Central housing of a micro servo, for motor, sensor and gear shafts; 100,000 a year, translucent. All mm; z from the underside, x from mid-body toward the lead. Outside must pass 23×12.5.

- Covers meet it at z 7.9 and 17.2; four 1.0 screws pass at (±9.9, ±4.65).
- Upper cover: 1.2 hole at (10.2, 2.7), slot at (−10.2, −2.7).
- Lower cover's edges, 0.5×0.45 high, enter from x −8.4 to 6.7.
- Motor, x −5.84: front z 16, can 10×8 (flats across x), boss 3.78.
- Fixed pin 0.985, x −0.57, from z 14; 9.09 wheel above z 18.
- Output spindle 1.485, x 4.85, 25 N; the gear on it has a 3.7 recess, floor at z 19.65.
- Potentiometer, same axis: top z 14.5, bore 3.35, base 6.4 wide, underside z 11.1.
- Hold down a 9.8 board, 0.8 thick, its underside rising 28° from x −0.4, z 1.8.
- Clamp five 1.0 cores leaving at x 9.8, z 2.7, 52° down. They lie in the lower cover's dovetailed notch, 5.4 wide at the end wall's outside and 6.6 at its inside, on a sill 0.375 below their middle.

Everything hangs from or stands on one level, so a 1.2 mm deck closes the shell at the top. Injection-moulded clear ABS gives the shape in one shot. The three shaft and motor seats are moulded small and reamed in one jig, because their spacing sets the gear meshes.

The pin is pressed into a 0.97 mm seat about 3.8 mm long. The spindle runs in 3.6 mm of clear bore: 25 / (1.5 × 3.6) = 4.6 MPa at stall, greased. Above it a horseshoe carries the next gear. It is open toward the pin, since the 9.09 mm wheel passes 0.88 mm from the spindle's axis.

Below the deck, a partition keys the motor's flat. Ribs and two spring arms with 0.3 mm barbs hold the potentiometer. Four fingers end just over the board's corners, and a dovetailed tongue presses on the lead. Two dowels locate the upper cover.

CAD program (CadQuery, mm):

```python
"""Middle case. stock: left on the diameter of each seat, for the reamer."""

import cadquery as cq
from math import atan2, degrees, radians, tan

LENGTH = 22.3  # at the roof
WIDTH = 11.9  # at the roof
DRAFT = 0.5
WALL = 1.05
DECK = 1.2  # gear deck and roof
CORNER_R = 0.4
INSIDE_R = 0.3
LOW_SEAM, HIGH_SEAM, ROOF = 7.9, 17.2, 24.5
DECK_UNDER = HIGH_SEAM - DECK
PLAY = 0.05  # between mouldings, and end float of each gear
RUN = 0.015  # off each shaft that runs in a reamed bore
EDGE = 0.1  # lead-in on small metal pieces
# Module, then teeth and shift of pinion and wheel
MESH_1 = (0.15, (11, 0.3), (59, -0.3))
MESH_4 = (0.25, (9, 0.35), (34, -0.25))
CENTRE_EXTRA = 0.02  # added to each centre distance; a pair of teeth stays in touch up to 0.07 more


def centres(mesh):
    module, *gears = mesh
    return module * sum(teeth / 2 + shift for teeth, shift in gears) + CENTRE_EXTRA


OUTPUT_X = 4.85
PIN_X = OUTPUT_X - centres(MESH_4)
MOTOR_X = PIN_X - centres(MESH_1)
FIRST_Z = 18.0
SECOND_Z = 19.35
PIN_Z = 14.0
PIN_SEAT_D = 0.97  # reamed after moulding, for a press fit in the deck
PIN_DRILL_D, PIN_RELIEF = 0.9, 0.6  # the drilled hole runs on past the reamer
PIN_BOSS_Z = 12.2
PIN_BOSS_D, PIN_FOOT_D = 2.7, 2.9  # under the deck, and on it
PIN_BOSS_TOP = FIRST_Z - PLAY
SPINDLE_BORE = 1.5
BEARING_D, BEARING_TOP = 3.5, FIRST_Z - 4 * PLAY
HORSESHOE_GAP, HORSESHOE_TIPS = SPINDLE_BORE + 3 * EDGE, 0.6  # its tips reach so far past the axis
RECESS = 0.3
HORSESHOE_TOP = SECOND_Z + RECESS - PLAY
LEAD_STEP = 2.7
SCREW_X, SCREW_Y = 9.9, 4.65
SCREW_HOLE_D = 1.1
POST_R = 1.05
POST_SLOT = 1.0  # opens each lower post to the inside, where its wall would not fill
SCREWS = [(x, y) for x in (SCREW_X, -SCREW_X) for y in (-SCREW_Y, SCREW_Y)]
LAP_FROM, LAP_TO, LAP_HEIGHT, LAP_THICK = -8.4, 6.7, 0.45, 0.5
LIP_THICK, LIP_HEIGHT, LIP_DRAFT = 0.8, 0.5, 10
LIP_FROM, LIP_TO = -8.2, 8.2
DOWEL_D, DOWEL_HEIGHT = 1.2, 1.1
DOWEL_X, DOWEL_Y = 10.2, 2.7
DOWELS = [(DOWEL_X, DOWEL_Y), (-DOWEL_X, -DOWEL_Y)]
MOTOR_D = 10.0
MOTOR_FLATS = 8.0
MOTOR_SEAT_D = 3.8  # reamed after moulding
PARTITION_END = 9.3  # of the wall between motor and sensor, and of the pads beside the motor
CRADLE = 0.5
SENSOR_Z = 14.5
SENSOR_D = 7.6
SENSOR_HEIGHT = 2.5
WAFER = 0.9
WAFER_WIDTH = 6.4
SLEEVE_D, SPIGOT_D, SPIGOT = 4.2, 3.3, 0.5
RIB_THICK, RIB_OFFSET, RIB_END = 1.1, 2.8, 10.8
BEAD_R, BEAD_TIGHT = 0.2, 0.03  # crush beads keep wafer and board from rocking
BARB_ROOM = 0.15  # under the wafer, so that the barbs close behind the tallest potentiometer
BARB_TOP = SENSOR_Z - SENSOR_HEIGHT - WAFER - BARB_ROOM
BARB, BARB_LAND, BARB_HEIGHT = 0.3, 0.3, 1.3
SNAP_WIDTH, SNAP_THICK = 2.5, 1.05  # each arm bends 0.3 under 3 N, and a thumb's 5 N snaps the wafer in
WINDOW_WIDTH = 1.1  # lets the mould reach the barb
BOARD_WIDTH = 9.8
BOARD_THICK = 0.8
BOARD_X, BOARD_Z, BOARD_TILT = -0.4, 1.8, 28
FINGERS, FINGER_WIDTH = (BOARD_X, OUTPUT_X + RIB_OFFSET), 1.3  # x of the fingers over its corners
EXIT_X, EXIT_ANGLE = 9.8, 52  # where the lead crosses the step, and how steeply
NOTCH_WIDTH, LEAD_GAP = 5.4, 0.75  # the cores are squeezed by a quarter between sill and tongue
DOVETAIL = 0.6
TONGUE_PAD = 0.45


def level(z, x=0):
    return cq.Workplane("XY", origin=(x, 0, z))


def under(z, x=0):
    """A plane that looks down, for features that hang."""
    return cq.Workplane(cq.Plane((x, 0, z), (1, 0, 0), (0, 0, -1)))


def spread(z):
    """How far the draft has carried the case's walls outward at height z; they are widest at the lower seam."""
    return (ROOF - LOW_SEAM - abs(z - LOW_SEAM)) * tan(radians(DRAFT))


def inner_half_length(z):
    return LENGTH / 2 + spread(z) - WALL


def inner_half_width(z):
    return WIDTH / 2 + spread(z) - WALL


def case_outline(z):
    outline = cq.Sketch().rect(LENGTH + 2 * spread(z), WIDTH + 2 * spread(z)).vertices().fillet(CORNER_R)
    return level(z).placeSketch(outline)


def room_outline(z, post_r):
    """The inside of the case, less its four corner posts."""
    outline = (
        cq.Sketch()
        .rect(2 * inner_half_length(z), 2 * inner_half_width(z))
        .push(SCREWS)
        .circle(post_r, mode="s")
        .reset()
        .clean()
    )
    return level(z).placeSketch(outline)


def channel_outline(z):
    """Ways of the four case screws, each open toward the inside."""
    slot = POST_R + WALL / 2
    places = [
        cq.Location((x, y, 0), (0, 0, 1), degrees(atan2(-y / SCREW_Y, -x / SCREW_X)))
        for x, y in SCREWS
    ]
    outline = (
        cq.Sketch()
        .push(places)
        .circle(SCREW_HOLE_D / 2 + 2 * PLAY)
        .reset()
        .push([place * cq.Location((slot / 2, 0, 0)) for place in places])
        .rect(slot, POST_SLOT)
        .reset()
        .clean()
    )
    return level(z).placeSketch(outline)


def motor_seat_outline(z):
    outline = cq.Sketch().circle(MOTOR_D / 2 + 2 * PLAY).rect(MOTOR_FLATS, 2 * MOTOR_D, mode="i")
    return level(z, MOTOR_X).placeSketch(outline)


def cradle_outline(z, end):
    """Pads on the side walls, from the corner posts to x = end; the motor's seat is cut through them."""
    return (
        under(z, (end - SCREW_X) / 2)
        .rarray(1, 2 * inner_half_width(z), 1, 2)
        .rect(end + SCREW_X, 2 * CRADLE)
    )


def hollow(outline, depth, radius=INSIDE_R):
    """A drafted room with its far edges rounded."""
    return outline.extrude(depth, taper=DRAFT).faces(">Z").edges().fillet(radius)


def window_outline():
    """Its outer side forms the inner face of a spring arm."""
    return (
        under(HIGH_SEAM, OUTPUT_X)
        .rarray(1, WAFER_WIDTH + 4 * PLAY - WINDOW_WIDTH, 1, 2)
        .rect(SNAP_WIDTH + 4 * PLAY, WINDOW_WIDTH)
    )


def along_lead(above):
    """A place whose xy plane slants with the lead where it leaves, so far above the cores' middle."""
    place = cq.Location((EXIT_X, 0, LEAD_STEP), (0, 1, 0), EXIT_ANGLE) * cq.Location((0, 0, above))
    return cq.Workplane(cq.Plane(place))


def along_board(above):
    place = cq.Location((BOARD_X, 0, BOARD_Z), (0, 1, 0), -BOARD_TILT) * cq.Location((0, 0, above))
    return cq.Workplane(cq.Plane(place))


def sensor_seat():
    """What hangs under the deck to hold the potentiometer."""
    half = WAFER_WIDTH / 2
    across = cq.Workplane("YZ", origin=(OUTPUT_X, 0, 0))
    # Ribs that key the wafer, each with a crush bead and a lead-in
    rib = (WIDTH - WALL) / 2 - half
    ribs = (
        under(DECK_UNDER, OUTPUT_X)
        .rarray(2 * RIB_OFFSET, WAFER_WIDTH + rib, 2, 2)
        .rect(RIB_THICK, rib)
        .extrude(DECK_UNDER - RIB_END, taper=DRAFT)
    )
    beads = (
        level(RIB_END, OUTPUT_X)
        .rarray(2 * RIB_OFFSET, WAFER_WIDTH + 2 * (BEAD_R - BEAD_TIGHT), 2, 2)
        .circle(BEAD_R)
        .extrude(DECK_UNDER - RIB_END)
    )
    wide = half + 3 * EDGE
    narrow = wide - 6 * EDGE / tan(radians(60))
    lead_in = (
        across.polyline([
            (-wide, RIB_END),
            (wide, RIB_END),
            (narrow, RIB_END + 6 * EDGE),
            (-narrow, RIB_END + 6 * EDGE),
        ])
        .close()
        .extrude(SENSOR_D / 2, both=True)
    )
    seat = ribs.union(beads).cut(lead_in)
    # Spring arms, as thick as their barbs until the windows are cut
    inner, outer = half - BARB - PLAY, half + PLAY + SNAP_THICK
    arms = (
        under(DECK_UNDER, OUTPUT_X)
        .rarray(1, inner + outer, 1, 2)
        .rect(SNAP_WIDTH, outer - inner)
        .extrude(DECK_UNDER - BARB_TOP + BARB_HEIGHT, taper=DRAFT)
    )
    foot, land = BARB_TOP - BARB_HEIGHT, BARB_TOP - BARB_LAND
    barbs = (
        cq.Workplane("YZ", origin=(OUTPUT_X, 0, 0))
        .polyline([(-half - EDGE, foot), (half + EDGE, foot), (inner, land), (-inner, land)])
        .close()
        .extrude(SNAP_WIDTH, both=True)
    )
    seat = seat.union(arms.cut(barbs))
    # Sleeve that stops the housing, and the spigot that centres it
    sleeve = level(SENSOR_Z, OUTPUT_X).circle(SLEEVE_D / 2).extrude(DECK_UNDER - SENSOR_Z)
    spigot = cq.Solid.makeCone(
        SPIGOT_D / 2 - PLAY, SPIGOT_D / 2, SPIGOT, cq.Vector(OUTPUT_X, 0, SENSOR_Z - SPIGOT)
    )
    return seat.union(sleeve).union(cq.Workplane(obj=spigot))


def board_fingers():
    """Four ribs down the side walls, which run on below the seam and end just over the board's corners."""
    fingers = cq.Workplane("XY")
    for width, end in ((FINGER_WIDTH + WALL / 2, LOW_SEAM), (FINGER_WIDTH, BOARD_Z)):
        y = (BOARD_WIDTH - 2 * FINGER_WIDTH + width + 2 * PLAY) / 2
        fingers = fingers.union(
            under(DECK_UNDER)
            .pushPoints([(x, side) for x in FINGERS for side in (-y, y)])
            .rect(FINGER_WIDTH, width)
            .extrude(DECK_UNDER - end, taper=DRAFT)
        )
    return fingers.cut(along_board(BOARD_THICK + PLAY).rect(2 * LENGTH, WIDTH).extrude(-WIDTH))


def lead_tongue():
    """Closes the notch and clamps the lead; its pad runs up the end wall to the deck."""
    wall, half = inner_half_length(LOW_SEAM), NOTCH_WIDTH / 2
    pad = wall - TONGUE_PAD
    # Within the end wall the tongue widens inward
    dovetail = (
        under(LOW_SEAM)
        .polyline([
            (wall, -half - DOVETAIL),
            (wall + WALL, -half),
            (wall + WALL, half),
            (wall, half + DOVETAIL),
        ])
        .close()
        .extrude(LOW_SEAM - LEAD_STEP, taper=DRAFT)
    )
    reach = wall + WALL / 2 - pad
    tongue = (
        under(LOW_SEAM, pad + reach / 2)
        .rect(reach, NOTCH_WIDTH)
        .extrude(LOW_SEAM - LEAD_STEP, taper=DRAFT)
        .union(dovetail)
        .cut(along_lead(LEAD_GAP / 2).rect(LENGTH, WIDTH).extrude(-WIDTH))
    )
    # Lead-in on the dovetail's edges
    lead_in = (
        cq.Workplane("YZ")
        .polyline([
            (half + DOVETAIL / 2, LEAD_STEP),
            (WIDTH / 2, LEAD_STEP),
            (half + DOVETAIL, LEAD_STEP + DOVETAIL),
        ])
        .close()
        .extrude(LENGTH, both=True)
        .mirror("XZ", union=True)
    )
    # The pad is thickest at the deck
    growth = (DECK_UNDER - LOW_SEAM) * tan(radians(DRAFT))
    upright = (
        under(DECK_UNDER, pad + WALL / 2)
        .rect(WALL + 2 * growth, NOTCH_WIDTH + 2 * growth)
        .extrude(DECK_UNDER - LOW_SEAM, taper=DRAFT)
    )
    return tongue.cut(lead_in).union(upright)


stock = 0.0

# Shell, closed by the gear deck
case = (
    case_outline(LOW_SEAM)
    .extrude(HIGH_SEAM - LOW_SEAM, taper=DRAFT)
    .cut(hollow(room_outline(LOW_SEAM, POST_R), DECK_UNDER - LOW_SEAM))
    .union(cradle_outline(DECK_UNDER, BOARD_X).extrude(DECK_UNDER - PARTITION_END, taper=DRAFT))
    .cut(channel_outline(LOW_SEAM).extrude(DECK_UNDER - LOW_SEAM, taper=DRAFT))
    .cut(motor_seat_outline(LOW_SEAM).extrude(DECK_UNDER - LOW_SEAM, taper=DRAFT))
)

# Partition that keys the motor's flat
case = case.union(
    under(DECK_UNDER, MOTOR_X + MOTOR_FLATS / 2 + PLAY + DECK / 2)
    .rect(DECK, WIDTH - WALL)
    .extrude(DECK_UNDER - PARTITION_END, taper=DRAFT)
)

# Boss of the gear pin
case = case.union(
    level(PIN_BOSS_Z, MOTOR_X + MOTOR_FLATS / 2 + 3 * PLAY + PIN_BOSS_D / 2)
    .circle(PIN_BOSS_D / 2)
    .extrude(DECK_UNDER - PIN_BOSS_Z)
).union(level(HIGH_SEAM, PIN_X).circle(PIN_FOOT_D / 2).extrude(PIN_BOSS_TOP - HIGH_SEAM))

# Boss of the output's spindle, and the horseshoe under the second gear
boss = (
    cq.Workplane(
        obj=cq.Solid.makeCone(
            BEARING_D / 2 + PLAY, BEARING_D / 2, HORSESHOE_TOP - HIGH_SEAM, cq.Vector(OUTPUT_X, 0, HIGH_SEAM)
        )
    )
    .faces(">Z")
    .edges()
    .chamfer(EDGE)
    .cut(
        level(BEARING_TOP, OUTPUT_X - BEARING_D / 2)
        .slot2D(BEARING_D + HORSESHOE_GAP, HORSESHOE_GAP)
        .extrude(HORSESHOE_TOP - BEARING_TOP, taper=-DRAFT)
    )
    .cut(
        level(BEARING_TOP, OUTPUT_X - HORSESHOE_TIPS - BEARING_D / 2)
        .rect(BEARING_D, 2 * BEARING_D)
        .extrude(HORSESHOE_TOP - BEARING_TOP, taper=-DRAFT)
    )
)
case = case.union(boss)

# Holders of sensor, board and lead
case = (
    case.union(sensor_seat())
    .cut(window_outline().extrude(HIGH_SEAM - BARB_TOP, taper=DRAFT))
    .union(board_fingers())
    .union(lead_tongue())
)

# Lips and dowels for the top cover
lips = (
    level(HIGH_SEAM, (LIP_FROM + LIP_TO) / 2)
    .rarray(1, 2 * (inner_half_width(HIGH_SEAM) - PLAY) - LIP_THICK, 1, 2)
    .rect(LIP_TO - LIP_FROM, LIP_THICK)
    .extrude(LIP_HEIGHT, taper=LIP_DRAFT)
)
dowels = (
    level(HIGH_SEAM)
    .pushPoints(DOWELS)
    .circle((DOWEL_D - RUN) / 2)
    .extrude(DOWEL_HEIGHT)
    .faces(">Z")
    .edges()
    .chamfer(2 * EDGE)
)
case = case.union(lips).union(dowels)

# Rebates for the bottom cover's laps
case = case.cut(
    level(LOW_SEAM, (LAP_FROM + LAP_TO) / 2)
    .rarray(1, 2 * inner_half_width(LOW_SEAM) + LAP_THICK, 1, 2)
    .rect(LAP_TO - LAP_FROM + 2 * PLAY, LAP_THICK + 2 * PLAY)
    .extrude(LAP_HEIGHT + 3 * PLAY)
)

# Seats of pin, spindle and motor boss, each with a lead-in
case = (
    case.copyWorkplane(level(PIN_BOSS_TOP, PIN_X))
    .pushPoints([(0, 0)])
    .cskHole(max(PIN_SEAT_D - stock, PIN_DRILL_D), PIN_SEAT_D + 2 * EDGE, 60, PIN_BOSS_TOP - PIN_Z)
    .cut(under(PIN_Z, PIN_X).circle(PIN_DRILL_D / 2).extrude(PIN_RELIEF))
)
case = (
    case.copyWorkplane(level(BEARING_TOP, OUTPUT_X))
    .pushPoints([(0, 0)])
    .cskHole(SPINDLE_BORE - stock, SPINDLE_BORE + 2 * EDGE, 60, BEARING_TOP - SENSOR_Z + SPIGOT)
)
r, mouth = (MOTOR_SEAT_D - stock) / 2, MOTOR_SEAT_D / 2 + 2 * EDGE
case = case.cut(
    cq.Workplane("XZ", origin=(MOTOR_X, 0, DECK_UNDER))
    .polyline([(0, 0), (mouth, 0), (r, 1.5 * (mouth - r)), (r, DECK), (0, DECK)])
    .close()
    .revolve(360, (0, 0, 0), (0, 1, 0))
)
case = case.cut(level(DECK_UNDER).pushPoints(SCREWS).circle(SCREW_HOLE_D / 2).extrude(DECK))

result = case
```
